The front 370 mm of a UAV's pod is a removable cover over the payload and a satellite antenna that looks up through it; six are made a year. At its rear it meets a round pod of 467 mm diameter and is held to eight M4 nut bars, evenly spaced with the first 22.5 degrees to each side of the top, and with their threads 13 mm ahead of the joint along the skin, and a 40 mm viewing port must face down at 255 mm from the tip. A ballast seat of 144 mm diameter is bonded into the tip, and with its steel disc it weighs 4.9 kg, centred about 0.31 m ahead of the screws, to be held through a 6 g landing in rain and sun.

The antenna rules out metal. Polycarbonate lets radio through, is tough, and can be drawn by vacuum over a tool that we rout. White paint keeps the sun off it.

The cone is one shell with a 1.6 mm wall. Its tip droops below the rim's centre, but the outline still widens all the way back, even along the belly, so it draws off the tool without a split.

At 6 g the ballast makes 4.9 x 9.81 x 6 x 0.31 = 89 N m. On eight screws round 467 mm the worst takes about 90 N from that, and about 100 N with its share of the weight. Over 4 x 1.6 mm that is 16 MPa of bearing, against a yield of about 60.

The screw holes are 4.5 mm, and the rear edge stops 0.15 mm short of the joint plane.

The model, in FreeCAD:

```python
"""Nose cone. y runs aft from its tip, x to port, and z up from the aircraft's thrust line, which lies 85 over the tip and 22 over the rim's centre."""

import math
import FreeCAD as App
import Part
from FreeCAD import Vector

X, Y, Z = Vector(1, 0, 0), Vector(0, 1, 0), Vector(0, 0, 1)
PORT, STARBOARD = 1, -1
CLEAR = {3: 3.4, 4: 4.5, 5: 5.5, 6: 6.6, 8: 9}
BUTT = 0.15  # half the gap between skins that meet end to end
SHELL = 1.6
POD_ARCS = ((120, 50), (220, 28), (900, 20), (2370, 0), (2000, -21), (1350, -1.6))
DROOP = 85  # the nose hangs this far under the thrust line
NOSE_Y = 370
FIREWALL_Y = 750
NUT_BAR_HOLE = 13
NUT_BAR_DROP = 0.25
NUT_BAR_ANGLES = (22.5, 67.5, 112.5, 157.5)
NOSE_PORT_AT, NOSE_PORT = (255, 180), (56, 40, 1.5)  # the cover, its hole, and how far it stands out


def sin(angle):
    return math.sin(math.radians(angle))


def cos(angle):
    return math.cos(math.radians(angle))


def tan(angle):
    return math.tan(math.radians(angle))


def bore_at(place, d, depth, lift=0):
    """A cutter for a hole down the z axis of a place, from lift above it."""
    mouth = place.multVec(Vector(0, 0, lift + 1))
    return Part.makeCylinder(d / 2, depth + lift + 1, mouth, place.Rotation.multVec(Vector(0, 0, -1)))


def meridian(wall):
    """The pod's outline set in by wall: for each arc its start (y, radius, heading), its signed radius and its last heading."""
    y, r, heading, out = wall, 0, 90, []
    for radius, end in POD_ARCS:
        radius = math.copysign(radius, heading - end) - wall
        out.append((y, r, heading, radius, end))
        y, r, heading = y + radius * (sin(heading) - sin(end)), r + radius * (cos(end) - cos(heading)), end
    return out + [(y, r, heading, None, heading)]


def pod_radius(y, wall=0):
    start, r, heading, radius, _ = [arc for arc in meridian(wall) if arc[0] <= y][-1]
    if radius is None:
        return r + (y - start) * tan(heading)
    return r + radius * (math.sqrt(1 - (sin(heading) - (y - start) / radius) ** 2) - cos(heading))


def pod_centre(y):
    return -DROOP * max(0, 1 - y / FIREWALL_Y) ** 2


def pod_point(y, angle, wall=0):
    """A point of the pod; the angle runs from the top toward port."""
    return Vector(pod_radius(y, wall) * sin(angle), y, pod_centre(y) + pod_radius(y, wall) * cos(angle))


def on_pod(y, angle, wall=0):
    """A place on the pod, z outward and x aft."""
    around = Vector(cos(angle), 0, -sin(angle))
    outward = around.cross(pod_point(y + 1, angle, wall) - pod_point(y - 1, angle, wall))
    return App.Placement(pod_point(y, angle, wall), App.Rotation(outward.cross(around), around * -1, outward, "ZXY"))


def pod_front(wall):
    """Nose and engine bay, lofted through circles whose centres droop."""
    stations = (0.4, 7, 22, 45, 72, 102, 135, 170, 210, 255, 305, 360, 420, 485, 550, 615, 680, 745, 810)
    facing_aft = App.Rotation(X * -1, Z, Y, "ZXY")
    circles = []
    for y in stations:
        circle = Part.Wire([Part.makeCircle(pod_radius(y + wall, wall))])
        circle.Placement = App.Placement(Vector(0, y + wall, pod_centre(y + wall)), facing_aft)
        circles.append(circle)
    return Part.makeLoft(circles, True, False, False, 8)


def nut_bars(y):
    """Places of a frame's nut bars, z outward."""
    return [on_pod(y, side * angle, SHELL + NUT_BAR_DROP) for side in (PORT, STARBOARD) for angle in NUT_BAR_ANGLES]


def shell_screws(y, way):
    """Seats of the screws ahead of (-1) or behind (1) a frame."""
    seat = App.Placement(Vector(way * NUT_BAR_HOLE, 0, SHELL + NUT_BAR_DROP), App.Rotation())
    return [bar * seat for bar in nut_bars(y)]


def screw_bores(seats):
    return [bore_at(seat, CLEAR[4], SHELL + 2, lift=1) for seat in seats]


def nose_cone_bores():
    return [*screw_bores(shell_screws(NOSE_Y, -1)), bore_at(on_pod(*NOSE_PORT_AT), NOSE_PORT[1], 5, lift=1)]


cone = pod_front(0)
cone = cone.common(Part.makeBox(6000, NOSE_Y - BUTT + 10, 6000, Vector(-3000, -10, -3000)))
cone = cone.cut(pod_front(SHELL))
for bore in nose_cone_bores():
    cone = cone.cut(bore)

result = cone
Part.show(result)
```
